Six hot wires pull this part 3 mm down a slot, 22 mm wide, in a 5 mm plate. Heights are from its foot. Each wire's guide is held by an M4 screw and a 6.9 mm pilot, at 47, 68.5 and 90 mm on both faces, which lie 17 mm from the plate's middle. Each guide brings 134 N, 6 mm outside the face. A return spring, 20 mm across, pushes up with 345 N at 84 mm, through a spring guide with an 8.4 mm pilot. It stands on fixed bars, 21 mm deep over both, at 29.5 to 38.5 mm. An M10 rod socket screws into the foot; before that, a screw with a 7.6 mm head leaves downward. At the top, the plate stops the part at 94 mm. Ten a year.

The spring and its bars need the middle of the part, so the slider is two blocks joined by a spine on each face. It is milled from one piece of aluminium, which keeps guides and slideway true to each other, and nickel-plated.

Both blocks have grooves that straddle the slot's edges, with 0.1 mm a side between the flanks and 0.2 mm a side across the plate. Being at the ends of a 94 mm length, they resist tipping well.

The window is 22 mm deep, from 21.5 to 84 mm, and clears the bars by 0.5 mm a side. Each spine is 10 x 6 mm. One guide's 134 N, 9 mm from the spine's middle, bends what is left beside a screw hole, about 6 x 5 mm, with some 48 MPa.

An 8.5 mm bore runs up from the foot. It is the M10 thread's core, the way out for the screw, and the spring guide's pilot hole.

CAD program (OpenSCAD, mm):

```openscad
// Slider. Two blocks that straddle the plate's slot, joined by a spine on each face; the return spring stands between them.

$fn = 96;
eps = 0.01;

LEAD_IN = 0.5;  // the bore runs on this far past the end of the spring guide's pilot
TAP_DRILL = [[2.5, 2.05], [3, 2.5], [4, 3.3], [6, 5], [10, 8.5]];
PLATE_T = 5;
SLOT_W = 22;
ROWS = 3;
ROW_PITCH = 21.5;
SLIDER_Z = 338;
SLIDER_H = 94;
WING_W = 31;
WING_T = 11;
CORE_W = 21;
CORE_T = 19;
CORE_R = 4;
SPINE_W = 10;
SPINE_T = 34;
WINDOW_Z = 359.5;
WINDOW_TOP = 422;
WINDOW_W = 22;
WINDOW_R = 2;
GROOVE_PLAY = 0.2;  // between the milled flanks
PLATE_PLAY = 0.4;   // across the rolled plate
MARK_D = 2;
MARK_Z = 360;
MARK_DEPTH = 2.5;
SOCKET_M = 10;
SOCKET_TAPPED = 17;
SPRING_PILOT = 1;
SPRING_PILOT_D = lookup(SOCKET_M, TAP_DRILL);
GUIDE_TOP_Z = 428;
GUIDE_ZS = [for (row = [0 : ROWS - 1]) GUIDE_TOP_Z - row * ROW_PITCH];
HUB_D = 7;
HUB_PILOT = 1;
GUIDE_TAPPED = 8;

low = WINDOW_Z - SLIDER_Z;
high = WINDOW_TOP - SLIDER_Z;

module block_profile() {
    difference() {
        union() {
            square([WING_W, WING_T], center = true);
            offset(r = CORE_R)
                square([CORE_W - 2 * CORE_R, CORE_T - 2 * CORE_R], center = true);
        }
        // grooves for the edges of the slot
        for (side = [0, 1])
            mirror([side, 0])
                translate([(SLOT_W - GROOVE_PLAY) / 2, -(PLATE_T + PLATE_PLAY) / 2])
                    square([WING_W, PLATE_T + PLATE_PLAY]);
    }
}

module window() {
    rotate([90, 0, 90])
        linear_extrude(SPINE_W + 2 * eps, center = true)
            hull()
                for (y = [-WINDOW_W / 2 + WINDOW_R, WINDOW_W / 2 - WINDOW_R],
                     z = [low + WINDOW_R, high - WINDOW_R])
                    translate([y, z])
                        circle(WINDOW_R);
}

// blind hole from the +y face of the spine inwards
module face_hole(d, depth, z) {
    translate([0, SPINE_T / 2 + eps, z - SLIDER_Z])
        rotate([90, 0, 0])
            cylinder(d = d, h = depth + eps);
}

module bore(d, depth) {
    translate([0, 0, -eps])
        cylinder(d = d, h = depth + eps);
}

difference() {
    union() {
        linear_extrude(low)
            block_profile();
        translate([0, 0, high])
            linear_extrude(SLIDER_H - high)
                block_profile();
        translate([-SPINE_W / 2, -SPINE_T / 2, 0])
            cube([SPINE_W, SPINE_T, SLIDER_H]);
    }

    window();

    for (side = [0, 1])
        mirror([0, side, 0]) {
            for (z = GUIDE_ZS) {
                face_hole(HUB_D, HUB_PILOT, z);
                face_hole(4, GUIDE_TAPPED, z);
            }
            face_hole(MARK_D, MARK_DEPTH, MARK_Z);
        }

    // tap drill for the guides, from face to face
    for (z = GUIDE_ZS)
        face_hole(lookup(4, TAP_DRILL), SPINE_T + eps, z);

    bore(SPRING_PILOT_D, high + SPRING_PILOT + LEAD_IN);  // the cage screw's way, and the spring guide's pilot
    bore(SOCKET_M, SOCKET_TAPPED);
}
```
